A benchtop machine stands on four turned metal feet and needs a pad under each. With its loads it weighs 81 kg. On an uneven bench two feet may carry nearly everything, 400 N each. Tables inside it start and stop with about 50 N sideways, and it must neither creep nor mark the bench.

Each foot has a round recess in its underside, 44.5 mm in diameter and 1.5 mm deep. In the middle of the recess an 11 mm counterbore leads up to the screw that holds the foot; a key must reach it with the pad in place. Oil, silicone glue and solvent get wiped around the feet. The yearly need is 1,200.

The pad is a flat ring, so it can be cut straight from sheet with a simple die; at 1,200 a year a mould would gain nothing. Nitrile rubber grips the bench and stands up to oil.

Thickness is 3 mm. Half lies in the recess, whose rim stops the pad from sliding sideways, and half stands proud, so metal stays 1.5 mm off the bench. Glue holds it in.

The outside is 44 mm, which drops into the 44.5 mm recess without forcing. The 12 mm hole is wider than the foot's 11 mm counterbore, so the key passes and the foot can be changed without peeling off the pad.

The ring's area is π/4 × (44² − 12²) = 1,407 mm². At 400 N that is 0.28 MPa, a light load for solid rubber.

The model, in CadQuery:

```python
"""Foot pad."""

import cadquery as cq

PAD_D = 44
PAD_HOLE = 12
PAD_T = 3

outer = PAD_D
bore = PAD_HOLE
high = PAD_T

ring = cq.Workplane("XY").circle(outer / 2).circle(bore / 2).extrude(high)

result = ring
```
